This housing holds a robot joint's drive and carries the next link at right angles to it. We need 1,000 a year. Datum: the joint's moving seam, on the drive axis.

- Drive: 101.9 mm diameter up to its seat at 70 mm, then 82 mm. Twelve M4 screws on a 92 mm circle reach 8 mm past the seat. A 3 mm dowel sits at radius 46, opposite the link. Leads lie up to 45.2 mm from the axis on both sides.
- Link: its axis is 66 mm behind the datum. Its socket, 90 mm bore and 14 mm deep, opens 65 mm from the drive axis. It has twenty radial M4 screws at mid-depth and a 3 mm dowel at radius 40, on the right as seen from the front with the link upward. Cables pass through.
- Cover: 119 mm across, on a 3 mm foam gasket squeezed to 2 mm, which lies on a plane crossing the axis at 125 mm and rising 0.34 toward the link.
- A rubber lip rubs the front face at radius 53 to 54.

Peak moment is 204 N m. It is hosed daily.

The job is a T: a barrel for the drive and a neck for the link. A356 sand-cast on a core gives that hollow form at 1,000 a year, with only seats, holes and the front face machined; paint protects the outside, but stays off the front face, where the lip needs smooth bare metal.

The barrel wall is about 5 mm, and thicker at the drive's seats. The 102 mm bore touches the drive only near its two ends and is relieved between, so less is machined. A 12 mm web at 70 mm takes the drive's screws, with 8 mm of thread engaged. Two scallops in the web let the leads through.

The neck ends in a spigot with a 12 mm wall. Its radial threads are 7.5 mm deep and stay blind, so water at a screw can't get in. They sit 0.1 mm nearer the shoulder than the socket's holes, which pulls the spigot onto its floor. At 204 N m the worst screw sees 2 × 204 / (20 × 0.045) = 453 N. The tip's 2.1 mm chamfer leads it in and squeezes an O-ring.

The part in build123d (millimetres):

```python
"""Arm housing."""

import math
from dataclasses import dataclass
from functools import cache
from typing import NamedTuple
from build123d import *

SLIP = 0.04  # off a spigot's diameter
FRICTION_SHIM = 0.15  # on both faces of the hub, whose screws alone would slip
LEAD = 0.5  # lead-in chamfer
EDGE = 0.3  # broken edge
SEAL_GAP = 2  # at a moving seam
SEAM_GAP = 0.2  # at a fixed seam
O_RING = 1.5
GLAND = 1.4  # the chamfer that squeezes an O-ring by 18 %, in cords
SINK = 0.4  # of a countersunk head under a round face
DRAW = 0.1  # a socket's countersinks lie so much deeper than the spigot's threads, and draw the spigot down on the floor
DOWEL = 3
DOWEL_LENGTH = 8
PITCH = {2.5: 0.45, 3: 0.5, 4: 0.7, 5: 0.8, 6: 1, 8: 1, 16: 1.5}  # M8 and M16 are the connectors' fine threads
CLEAR = {3: 3.4, 4: 4.5, 5: 5.5, 6: 6.6, 8: 9}


class Ring(NamedTuple):
    """A bought bearing or seal."""
    bore: float
    d: float
    width: float


class Bolts(NamedTuple):
    """A circle of screws."""
    d: float
    length: float
    count: int
    circle: float
    first: float = 0


@dataclass(frozen=True)
class Drive:
    """z runs from the seam at the output into the housing; x points to the housing's neck."""
    tag: str
    case_d: float
    spigot_d: float
    spigot_length: float
    neck_bore: float
    flange_recess: tuple  # diameter, depth
    hub_shoulder_d: float
    hub_fillet: float  # at the root of that shoulder; 0 leaves it to the tool's nose
    main_bearing: Ring
    roller_circle: float
    outer_clamp_d: float
    output_seal: Ring
    gear: str
    spline_d: float
    spline_width: float
    tooth_circle: float
    cup_length: float
    boss: tuple  # flexspline's diameter, thickness, bore
    motor_d: float
    rotor_seal: Ring
    front_bearing: Ring
    rear_bearing: Ring
    spring_waves: int  # of the wave spring that preloads it
    spring_free: float  # that spring's free height
    stator: Ring
    winding: float  # height of an end winding
    rotor_bore: float
    tube_seal: Ring
    tube_bearing: Ring
    shaft_flats: float
    brake_d: float
    brake_length: float
    encoder_d: float
    mount: Bolts
    tie: Bolts
    spline: Bolts
    flex: Bolts
    flange: Bolts
    cam: Bolts
    brake: Bolts
    radial: Bolts
    dowel_r: float
    motor_torque: float
    amps: float
    wire_d: float
    brake_torque: float
    rated: float
    peak: float

    bearing_z = property(lambda m: CASE_FRONT + m.output_seal.width + 1)
    seat_z = property(lambda m: m.flange_recess[1] - SEAL_GAP - m.spigot_length)
    hub_z = property(lambda m: m.bearing_z + PILOT)
    nose_z = property(lambda m: m.hub_z - FRICTION_SHIM)
    bearing_end = property(lambda m: m.bearing_z + m.main_bearing.width)
    case_joint = property(lambda m: m.bearing_end + CASE_PILOT)
    cup_z = property(lambda m: m.bearing_end + HUB_SHOULDER)
    hub_end = property(lambda m: m.cup_z + m.boss[1] - 0.5)
    spline_z = property(lambda m: m.cup_z + m.cup_length)
    motor_z = property(lambda m: m.spline_z + m.spline_width)
    motor_face = property(lambda m: m.motor_z + m.spline.d + 0.5)
    motor_joint = property(lambda m: m.motor_face + MOTOR_SPIGOT)
    mount_z = property(lambda m: m.motor_joint + MOTOR_FLANGE)
    mount_head_z = property(lambda m: m.mount_z + 2 * m.mount.d - m.mount.length)
    tie_head_z = property(lambda m: m.mount_z - TIE_TIP - m.tie.length)
    shaft_z = property(lambda m: m.motor_z)
    cam_z = property(lambda m: m.shaft_z - m.cam.length / 2)
    tube_seal_z = property(lambda m: m.cam_z - m.cam.d - 0.5)
    front_z = property(lambda m: m.motor_z + m.rotor_seal.width + LIP)
    floor_z = property(lambda m: m.front_z + m.front_bearing.width)
    stator_z = property(lambda m: m.floor_z + 1 + m.winding)
    stator_end = property(lambda m: m.stator_z + m.stator.width)
    shield_z = property(lambda m: m.stator_end + m.winding + 1 + MOTOR_PILOT)
    brake_z = property(lambda m: m.shield_z + LIP)
    rear_z = property(lambda m: m.brake_z - LIP - WAVE_SPRING - m.rear_bearing.width)
    brake_hub_z = property(lambda m: m.brake_z + 0.5)
    brake_end = property(lambda m: m.brake_z + m.brake_length)
    reader_z = property(lambda m: m.brake_end + 2)
    rotor_ring_z = property(lambda m: m.reader_z + (READER[2] - ENCODER_RING) / 2)
    output_ring_z = property(lambda m: m.rotor_ring_z + READER[2])
    roof_z = property(lambda m: m.reader_z + 2 * READER[2])
    roof_top = property(lambda m: m.roof_z + ROOF)
    tube_end = property(lambda m: m.roof_z + m.tube_bearing.width + EDGE)
    board_z = property(lambda m: m.roof_top + BOARD_POST)
    board_top = property(lambda m: m.board_z + BOARD_THICK)
    tube_d = property(lambda m: m.tube_bearing.bore)
    shaft_bore = property(lambda m: m.tube_seal.bore + (2 if m.tube_d > 15 else 1))
    wall_r = property(lambda m: (m.motor_d + m.stator.d) / 4)
    encoder_seat = property(lambda m: math.floor(m.shaft_flats - 0.5))
    reader_r = property(lambda m: m.encoder_d / 2 + READ_GAP + READER[1] / 2)
    saddle_x = property(lambda m: m.motor_d / 2 - 1)
    saddle_z = property(lambda m: m.brake_z + SADDLE_FLAT - SADDLE[0] / 2 - 0.5)
    band_r = property(lambda m: m.case_d / 2 + BAND_THICK)
    pass_d = property(lambda m: m.motor_d + 2)
    lead_way_r = property(lambda m: m.pass_d / 2 + LEAD_WAY[1] - LEAD_WAY[0] / 2)


CASE_FRONT = 0.5
PILOT, CASE_PILOT, MOTOR_PILOT = 2, 5, 3  # of the flange in the inner ring, of the gear case in the bearing case, and of the end shield in the motor case
MOTOR_SPIGOT, MOTOR_FLANGE = 4.5, 5  # of the motor case, in the gear case and behind it
TIE_TIP = 0.8  # from the tips of the screws that tie a drive together to the housing's web
HUB_SHOULDER = 4.7  # thickness of the shoulder on the drive's output hub, with one friction shim
LIP = 1.5
WAVE_SPRING = 1
LEAD_WAY = (20, 4.5)  # diameter and depth of the two scallops that let a drive's leads through its housing's web
READER, READ_GAP = (22, 10, 4), 0.3
ENCODER_RING = 3
ROOF = 5
BAND_THICK = 3.5
LARGE = Drive(
    "Large", case_d=102, spigot_d=90, spigot_length=14, neck_bore=74, flange_recess=(52, 4), hub_shoulder_d=56, hub_fillet=0.6,
    main_bearing=Ring(50, 80, 13), roller_circle=64, outer_clamp_d=70, output_seal=Ring(55, 63, 5),
    gear="high-torque cup component set 25, boss bored to 24, 87 N m at 2000 rpm, 140 N m mean, 204 N m peak",
    spline_d=85, spline_width=10, tooth_circle=63.5, cup_length=21.8, boss=(40, 5.3, 24),
    motor_d=82, rotor_seal=Ring(40, 47, 4), front_bearing=Ring(35, 47, 7), rear_bearing=Ring(30, 37, 4), spring_waves=4, spring_free=2.5,
    stator=Ring(51, 70, 30), winding=4, rotor_bore=40, tube_seal=Ring(21, 40, 7), tube_bearing=Ring(20, 27, 4),
    shaft_flats=27.5, brake_d=66, brake_length=13, encoder_d=44,
    mount=Bolts(4, 70, 12, 92, 15), tie=Bolts(3, 60, 2, 92, 90), spline=Bolts(4, 16, 12, 75), flex=Bolts(4, 16, 8, 32),
    flange=Bolts(5, 30, 8, 40, 22.5), cam=Bolts(3, 10, 4, 29), brake=Bolts(3, 12, 3, 57, 30), radial=Bolts(4, 12, 20, 102),
    dowel_r=20.5, motor_torque=2, amps=11.5, wire_d=2, brake_torque=2, rated=140, peak=204)
BOARD_THICK = 1.6
BOARD_POST = 2.5  # over the carrier's roof
SADDLE = (13, 9, 5)
SADDLE_FLAT = 17  # on the carrier's skirt, from its rim


@dataclass(frozen=True)
class Housing:
    drive: Drive
    mouth: float
    mouth_r: float
    r: float
    seam: float  # of the cap, on the axis
    slope: float  # of that seam, rising toward the neck
    neck_z: float
    neck_x: float
    neck_r: float
    flare: float  # of the neck at its end, toward the mouth
    blend: tuple  # where the neck runs out on the barrel: z in front, z behind, degrees to each side
    mates: Drive
    socket: bool  # else the neck ends in a spigot
    web_r: float
    neck_wall: float = 7  # at its end; more where the neck has a waist
    gasket: float = 2  # under the cap, as fitted


WALL = 5
WEB = 12  # that carries the drive
SWELL = 42  # from the mouth to the full barrel
SPIGOT_WALL = 12  # so that the radial threads stay blind
ARM = Housing(LARGE, 0, 56, 59.5, 125, 0.34, 66, 64.8, 57, 25, (2, 138, 76), LARGE, False, 80)


def frame(origin, x, z):
    return Plane(origin, x_dir=x, z_dir=z).location


OVER = Rot(180, 0, 0)


class Holes(NamedTuple):
    """Equal holes; each place's z points out of the metal. head: (d, depth) of a counterbore, or (d,) of a countersink."""
    name: str
    places: list
    kind: str  # drill, tap or ream
    d: float
    depth: float
    through: bool = False
    head: tuple = ()


def polar(r, angle):
    return r * math.cos(math.radians(angle)), r * math.sin(math.radians(angle))


def spots(points, z, up=True):
    return [Pos(x, y, z) * (Location() if up else OVER) for x, y in points]


def circle_of(bolts, z, up=True):
    return spots([polar(bolts.circle / 2, bolts.first + k * 360 / bolts.count) for k in range(bolts.count)], z, up)


def radial(r, z, angles):
    return [Rot(0, 0, angle) * Pos(r, 0, z) * Rot(0, 90, 0) for angle in angles]


def outline(*corners):
    """The points of a half section, from corners (r, z) or (r, z, chamfer)."""
    points = []
    for before, corner, after in zip(corners[-1:] + corners[:-1], corners, corners[1:] + corners[:1]):
        here, size = Vector(corner[:2]), corner[2] if len(corner) > 2 else 0
        points += [here + (Vector(other[:2]) - here).normalized() * size for other in (before, after)] if size else [here]
    return [(p.X, p.Y) for p, following in zip(points, points[1:] + points[:1]) if (following - p).length > 1e-6]


def half_section(*corners):
    """A face to revolve about z."""
    return Face(Wire.make_polygon([(r, 0, z) for r, z in outline(*corners)]))


def turned(*corners):
    return Solid.revolve(half_section(*corners), 360, Axis.Z)


def sleeve(bore, d, start, end):
    return turned((bore / 2, start), (d / 2, start), (d / 2, end), (bore / 2, end))


def drilled_depth(holes):
    """How deep the drill's full diameter goes."""
    extra = {"drill": 0, "ream": 0.5, "tap": 3 * PITCH.get(holes.d, 0)}[holes.kind]
    return holes.depth + (0 if holes.through else extra)


def cut(*patterns):
    """Takes these holes out of the part that is being built."""
    for holes in patterns:
        r, deep = holes.d / 2, drilled_depth(holes)
        core = r - {"drill": 0, "ream": 0.1, "tap": PITCH.get(holes.d, 0) / 2}[holes.kind]
        if len(holes.head) == 2:
            mouth = [(holes.head[0] / 2, 0), (holes.head[0] / 2, -holes.head[1]), (r, -holes.head[1])]
        else:
            mouth = [(holes.head[0] / 2, 0), (r, r - holes.head[0] / 2)] if holes.head else [(r, 0)]
        step = [(core, -holes.depth), (core, -deep)] if deep > holes.depth else []
        point = (0, -deep if holes.through else -deep - core * math.tan(math.radians(20)))
        with Locations(*holes.places):
            add(turned((0, 0.2), (mouth[0][0], 0.2), *mouth, (r, -holes.depth), *step, point), mode=Mode.SUBTRACT)


def countersink(d, sunk=0.0):
    return (2.24 * d + 2 * sunk,)


def slanted(z, slope, x=0.0):
    """The plane through (x, 0, z) that rises along x."""
    return Plane((x, 0, z), x_dir=(1, 0, slope), z_dir=(-slope, 0, 1))


def screw_angles(m):
    """A full ring of radial screws; the band's two lie between them. The worst takes 2.2 N for each N m of bending."""
    return [(k + 0.5) * 360 / m.radial.count for k in range(m.radial.count)]


def seam_dowel(m):
    """Its place on the socket's floor, inside the O-ring; a link fits one way only."""
    return Pos(m.neck_bore / 2 + DOWEL, 0, -m.spigot_length)


def socket_collar(m):
    return turned((0, -m.spigot_length - 1), (m.case_d / 2, -m.spigot_length - 1), (m.case_d / 2, 0, EDGE), (0, 0))


def socket_bore(m):
    r = m.spigot_d / 2
    return turned((0, -m.spigot_length), (r, -m.spigot_length), (r, -LEAD), (r + LEAD, 0), (0, 0))


def socket_holes(m, at, floor=0):
    """floor: its thickness, where the dowel's hole goes through."""
    r, z, wall = m.case_d / 2, -m.spigot_length / 2, (m.case_d - m.spigot_d) / 2 + 0.5
    return [Holes("radial screws", [at * p * Rot(0, 0, 90) for p in radial(r, z, screw_angles(m))], "drill", CLEAR[m.radial.d], wall, True, countersink(m.radial.d, SINK)),
            Holes("band screws", [at * p for p in radial(r, z, (0, 180))], "tap", 3, wall, True),
            Holes("seam dowel", [at * seam_dowel(m)], "ream", DOWEL, floor or DOWEL_LENGTH / 2 + 0.5, bool(floor))]


def spigot_holes(m, at):
    """The threads are blind, since they lie outside the O-ring."""
    return [Holes("radial screws", [at * p for p in radial(m.spigot_d / 2, DRAW - m.spigot_length / 2, screw_angles(m))], "tap", m.radial.d, 7.5),
            Holes("seam dowel", [at * seam_dowel(m) * OVER], "ream", DOWEL, DOWEL_LENGTH / 2)]


def spigot_tip(m):
    """The corner whose chamfer leads the spigot in and is the O-ring's gland."""
    return m.spigot_d / 2 - SLIP / 2, -m.spigot_length, GLAND * O_RING


def barrel_r(h, z):
    """The barrel swells from its mouth along a parabola."""
    return h.r - (h.r - h.mouth_r) * max(1 - (z - h.mouth) / SWELL, 0) ** 2


def neck_frame(h):
    """The seam at the neck, with z out of its socket."""
    if h.socket:
        return frame((h.neck_x + h.mates.spigot_length, 0, h.neck_z), (0, 1, 0), (1, 0, 0))
    return frame((h.neck_x + SEAM_GAP, 0, h.neck_z), (0, 1, 0), (-1, 0, 0))


def neck_blend(h, points=32, rings=7):
    """The neck, lofted from its round end down to a saddle on the barrel, into which it dips at a shallow angle."""
    front, behind, wrap = h.blend
    lines = []
    for k in range(points):
        c, s = polar(1, k * 360 / points)
        along = (behind - front) / 2 * c + ((behind + front) / 2 - h.neck_z) * c * c
        turn = math.radians(wrap) * s
        out, r = Vector(math.cos(turn), math.sin(turn), 0), barrel_r(h, h.neck_z + along)
        start, end = Vector(h.neck_x, h.neck_r * s, h.neck_z + h.neck_r * c), out * (r - 0.5) + Vector(0, 0, h.neck_z + along)
        leaves = (Vector(-1, 0, 0) + Vector(0, s, c) * math.tan(math.radians(h.flare)) * (1 - c) ** 2 / 4).normalized()
        lands = ((Vector(-out.Y, out.X, 0) * r * turn + Vector(0, 0, along)).normalized() - out * 0.12).normalized()
        lands = (lands + (end - start).normalized() * (1 - max(lands.dot((end - start).normalized()), 0))).normalized()
        reach = (end - start).length / 3
        lines.append(Edge.make_bezier(start, start + leaves * reach, end - lands * reach, end))
    loops = [Wire([Edge.make_spline([line.position_at(i / (rings - 1)) for line in lines], periodic=True, parameters=list(range(points + 1)))]) for i in range(rings)]
    root = Wire([Edge.make_spline([Vector(-h.r / 3, s, h.neck_z + c) for c, s in (polar(10, k * 360 / points) for k in range(points))], periodic=True, parameters=list(range(points + 1)))])
    faces = [Face(loops[0]), *Shell.make_loft(loops).faces(), *Shell.make_loft([loops[-1], root], ruled=True).faces(), Face(root)]
    return Solid(Shell(faces)).fix()


@cache
def housing_skin(h):
    """The outside of barrel and neck, from the mouth to beyond the cap's seam."""
    top = h.seam + h.slope * h.r + 20
    with BuildPart() as skin:
        with BuildSketch(Plane.XZ):
            with BuildLine():
                Bezier((h.mouth_r, h.mouth), (h.r, h.mouth + SWELL / 2), (h.r, h.mouth + SWELL))
                Polyline((h.r, h.mouth + SWELL), (h.r, top), (0, top), (0, h.mouth), (h.mouth_r, h.mouth))
            make_face()
        add(revolve(axis=Axis.Z, mode=Mode.PRIVATE).rotate(Axis.Z, 180))
        add(neck_blend(h))
    return skin.part


def throat(h):
    """The bore at the end of the neck."""
    return h.mates.neck_bore if h.socket else h.mates.spigot_d - 2 * SPIGOT_WALL


@cache
def housing_room(h, stock=0.0):
    """The hollow of a housing, with so much stock left on its bores."""
    m, inner, seat = h.drive, h.r - WALL, h.drive.case_d / 2 - stock
    relief = inner - m.case_d / 2
    waist = [(seat, h.mouth + 15 - 12 * stock / relief), (inner, h.mouth + 27), (inner, m.mount_z - 17), (seat, m.mount_z - 9 + 8 * stock / relief)] if relief else []
    top = h.seam + h.slope * h.r + 30
    with BuildPart() as room:
        with Locations(frame((0, 0, h.neck_z), (0, 1, 0), (1, 0, 0))):
            add(turned((0, 0), (min(h.neck_r, h.r) - h.neck_wall - 1, 0), (h.neck_r - h.neck_wall, h.neck_x - WALL, 2), (0, h.neck_x - WALL)))
        add(sleeve(0, 2 * h.web_r, m.mount_z, m.mount_z + WEB), mode=Mode.SUBTRACT)
        if stock:
            add(sleeve(0, m.case_d - 1, m.mount_z - stock, m.mount_z + WEB / 2), mode=Mode.SUBTRACT)
        add(turned((0, h.mouth - 1), (seat, h.mouth - 1), *waist, (seat, m.mount_z - stock), (m.pass_d / 2 - stock, m.mount_z - stock),
                   (m.pass_d / 2 - stock, m.mount_z + WEB), (inner, m.mount_z + WEB, 2), (inner, top), (0, top)).rotate(Axis.Z, 180))
        with Locations(frame((0, 0, h.neck_z), (0, 1, 0), (1, 0, 0))):
            add(sleeve(0, throat(h), m.case_d / 2 + 5.5, h.neck_x + h.mates.spigot_length + 1))
    return room.part


def housing_holes(h):
    m = h.drive
    return [Holes("drive screws", circle_of(m.mount, m.mount_z, False), "tap", m.mount.d, WEB, True),
            Holes("drive dowel", spots([case_dowel(m)], m.mount_z, False), "ream", DOWEL, DOWEL_LENGTH / 2 + 1),
            *(socket_holes(h.mates, neck_frame(h), WALL) if h.socket else spigot_holes(h.mates, neck_frame(h)))]


def shoulder_break(h):
    """The chamfer on the shoulder behind a spigot, which stands out past the band."""
    r = h.neck_r - LEAD
    return turned((r - 1, SEAM_GAP - 1), (h.neck_r + 1, SEAM_GAP - 1), (h.neck_r + 1, SEAM_GAP + LEAD + 1))


def case_dowel(m):
    """One dowel clocks the gear case, the motor case and the housing."""
    return -m.mount.circle / 2, 0


h = ARM

m, n = h.drive, h.mates
with BuildPart() as housing:
    add(housing_skin(h))
    split(bisect_by=slanted(h.seam, h.slope), keep=Keep.BOTTOM)
    with Locations(neck_frame(h)):
        add(socket_collar(n) if h.socket else turned((0, -n.spigot_length), spigot_tip(n), (spigot_tip(n)[0], 1), (0, 1)))
        add(socket_bore(n) if h.socket else shoulder_break(h), mode=Mode.SUBTRACT)
    add(housing_room(h), mode=Mode.SUBTRACT)
    add(turned((0, h.mouth), (m.case_d / 2 + LEAD, h.mouth), (0, h.mouth + m.case_d / 2 + LEAD)), mode=Mode.SUBTRACT)
    with Locations((0, m.lead_way_r, 0), (0, -m.lead_way_r, 0)):
        add(sleeve(0, LEAD_WAY[0], m.mount_z - 1, m.mount_z + WEB + 1), mode=Mode.SUBTRACT)
    cut(*housing_holes(h))

result = housing.part
```
